At the foot of a wafer lift's vertical lead screw, one bracket has to steady the screw sideways and carry the rubber-faced bolt that stops the carriage. In millimetres from the screw's axis, level with the top of its 686 bearing (13 outside, 5 wide, fixed on the screw and lowered in from above): the screw ends 6 down; the supporting wall is 39.65 to the right, with 4.5 holes for M4 screws 6 down, 3.5 back and 8.5 forward; the M5 stop bolt stands 20 right and 8 forward, and its shank reaches 10 down; the carriage passes 10 behind the axis. Other bearings take the screw's thrust, but the stop may receive 320 N from the drive plus 105 N of air load and weight; make 100 a year, for use in dry air near 50 °C.

The stop sets the strength: 425 N acts 19.65 mm from the wall, a moment of 8.4 N·m. I mill a plain 6061-T6 bar, 23 mm deep and 12 mm thick, which sees about 15 MPa at the wall. The screws work harder. They sit 6 mm above the lower edge, and the front one is almost in line with the stop, so it takes about 1.3 kN, or 152 MPa in an M4.

The bearing must guide the screw without holding it lengthwise, or it would work against the thrust bearings. Its 13 mm seat is therefore 6 mm deep, which leaves 1 mm below the 5 mm ring. An 11 mm bore carries on through the block and clears the end of the screw.

The rear face is 9 mm behind the axis, 1 mm clear of the passing carriage, and still leaves 2.5 mm of metal behind the seat. The stop bolt's hole goes right through, so its height can be set. The front M4 hole, with its drill point, ends 4 mm short of that hole.

The model, in build123d:

```python
"""Tail block."""

from build123d import *

UP = (0, 0, 1)
RIGHT = (1, 0, 0)
FRONT = (0, 1, 0)
UNDER = (Align.CENTER, Align.CENTER, Align.MAX)
PITCH = {3: 0.5, 4: 0.7, 5: 0.8, 6: 1, 8: 1.25}
LEAD_IN = 0.5
STOCK = 12.7
AXIS_X = -1.5  # of the lift, and of its screw
AXIS_Y = 52
WALL_X = 44.5
WALL_IN = WALL_X - STOCK / 2
SHORT_THREAD = 10
STOP_AT = (18.5, 92)
SCREW_OFFSET = 32
SCREW_Y = AXIS_Y + SCREW_OFFSET
TAIL_BEARING = (6, 13, 5)
TAIL_T = 12
TAIL_Y = (-9, 14)
TAIL_SCREW_Y = (-3.5, 8.5)
TAIL_LEFT, TAIL_CORNER, TAIL_BORE = -11, 4, 11
TAIL_STOP = (STOP_AT[0] - AXIS_X, STOP_AT[1] - SCREW_Y)
TAIL_FLOAT = 1


def facing(point, out):
    """The place at point whose z runs along out."""
    return Plane(point, x_dir=FRONT if out[0] else RIGHT, z_dir=out).location


def slab(x, y, z, mode=Mode.ADD):
    """A box from and to along each axis."""
    with Locations((x[0], y[0], z[0])):
        Box(x[1] - x[0], y[1] - y[0], z[1] - z[0], align=Align.MIN, mode=mode)


def holes(points, out, d, depth, pointed=False):
    """Holes into the face that looks along out; pointed ones end in the drill's cone."""
    with Locations(*[facing(p, out) for p in points]):
        Cylinder(d / 2, depth, align=UNDER, mode=Mode.SUBTRACT)
        if pointed:
            with Locations((0, 0, -depth)):
                Cone(0, d / 2, 0.3 * d, align=UNDER, mode=Mode.SUBTRACT)


def tapped(points, out, d, depth):
    """Blind threads, drilled three pitches deeper."""
    holes(points, out, d, depth)
    holes(points, out, d - PITCH[d], depth + 3 * PITCH[d], pointed=True)


def seats(points, out, d, depth):
    """Bores with a lead-in at the mouth."""
    holes(points, out, d, depth)
    with Locations(*[facing(p, out) for p in points]):
        Cone(d / 2, d / 2 + LEAD_IN, LEAD_IN, align=UNDER, mode=Mode.SUBTRACT)


# Carries the floating bearing and the lower stop; its origin lies on the screw's axis in its top face
face = WALL_IN - AXIS_X
with BuildPart() as block:
    slab((TAIL_LEFT, face), TAIL_Y, (-TAIL_T, 0))
    chamfer(block.edges().filter_by(Axis.Z).group_by(Axis.X)[0], TAIL_CORNER)
    seats([(0, 0, 0)], UP, TAIL_BEARING[1], TAIL_BEARING[2] + TAIL_FLOAT)
    holes([(0, 0, 0)], UP, TAIL_BORE, TAIL_T)
    holes([(*TAIL_STOP, 0)], UP, 5, TAIL_T)
    tapped([(face, y, -TAIL_T / 2) for y in TAIL_SCREW_Y], RIGHT, 4, SHORT_THREAD)

result = block.part
```
